- Joins two sections of a crane runway end to end; one sits on each section end.
- The beam is a box 203.2 mm wide and 254 mm high. Heights count from its underside.
- Joint load: 42 kN m of sagging moment, with two loaded bridges side by side.
- The rails must line up across the joint after every reassembly.
- Room: rollers pass above 217 mm wherever the flange is more than 116 mm from the beam's middle. Rails pass over the beam at 269 mm. Column saddles lie against the underside.
- The closed beam must be able to breathe.
- Dry hall; assembled from a lift, with access from both sides.
- Quantity: 280 a year.

Bolts can't sit above the beam, so they go into ears beside it. The ears reach 168 mm from the middle and stop at 190 mm, below the rollers. The neck above is only 6 mm wider than the beam on each side, for the weld. Below, the flange ends flush with the beam to clear the saddles, which leaves no ledge for a fillet on the wall that sagging pulls at about 71 MPa. So the flange's lower edge is bevelled 8 mm at 45° on the beam's side, over the beam's width. Against the beam's square end this makes the groove for a butt weld, which is ground flush. At 8 mm deep on the 9.5 mm wall, the weld carries about 85 MPa. The ears stay whole.

Each ear has two M20 holes, at heights 40 and 150. One ear is drilled and the other tapped, so two like flanges bolt face to face without nuts. A 16 mm dowel hole in each ear lines up the rails. A 22 mm hole in the middle vents the beam.

Turning about the beam's top, each lower bolt takes about 79 kN. At 33 mm from the beam's wall, that bends the 25 mm ear to about 270 MPa over 95 mm of its height. S355 holds it.

The plate is laser cut and bevelled, then faced, drilled and reamed on its section.

CAD program (CadQuery, mm):

```python
"""Splice flange."""

import cadquery as cq

CLEAR = {5: 5.5, 6: 6.6, 8: 9, 10: 11, 12: 13.5, 16: 17.5, 20: 22}  # ISO 273 clearance holes
T25 = 25.4
FACED = 0.4
RUNWAY = dict(type="box", w=203.2, h=254, wall=9.525, r=19)
SPLICE_T, SPLICE_W, SPLICE_EAR, SPLICE_Y, SPLICE_Z, SPLICE_DOWEL = T25 - FACED, 336, 190, 135, (40, 150), 16
SPLICE_BEVEL = 8  # for the butt weld to the beam's lower wall


def both_sides(half):
    return half + [(-x, y) for x, y in reversed(half)]


def splice_holes(body):
    """One ear is drilled and the other tapped, so that two like flanges bolt together face to face."""
    return (
        body.pushPoints([(SPLICE_Y, z) for z in SPLICE_Z])
        .hole(CLEAR[20])
        .pushPoints([(-SPLICE_Y, z) for z in SPLICE_Z])
        .hole(20)
    )


flange = (
    cq.Workplane("XY")
    .polyline(
        both_sides(
            [
                (SPLICE_W / 2, 0),
                (SPLICE_W / 2, SPLICE_EAR),
                (RUNWAY["w"] / 2 + 6, SPLICE_EAR),
                (RUNWAY["w"] / 2 + 6, RUNWAY["h"] + 6),
            ]
        )
    )
    .close()
    .extrude(SPLICE_T / 2, both=True)
    .edges("|Z")
    .fillet(10)
)
flange = splice_holes(flange.faces(">Z").workplane(origin=(0, 0, 0)))
flange = (
    flange.pushPoints(both_sides([(SPLICE_Y, sum(SPLICE_Z) / 2)]))
    .hole(SPLICE_DOWEL)
    .pushPoints([(0, RUNWAY["h"] / 2)])  # vent
    .hole(CLEAR[20])
)

back = -SPLICE_T / 2  # the beam is welded to this face
bevel = (
    cq.Workplane("YZ")
    .polyline([(0, back), (SPLICE_BEVEL, back), (0, back + SPLICE_BEVEL)])
    .close()
    .extrude(RUNWAY["w"] / 2, both=True)
)

result = flange.cut(bevel)
```
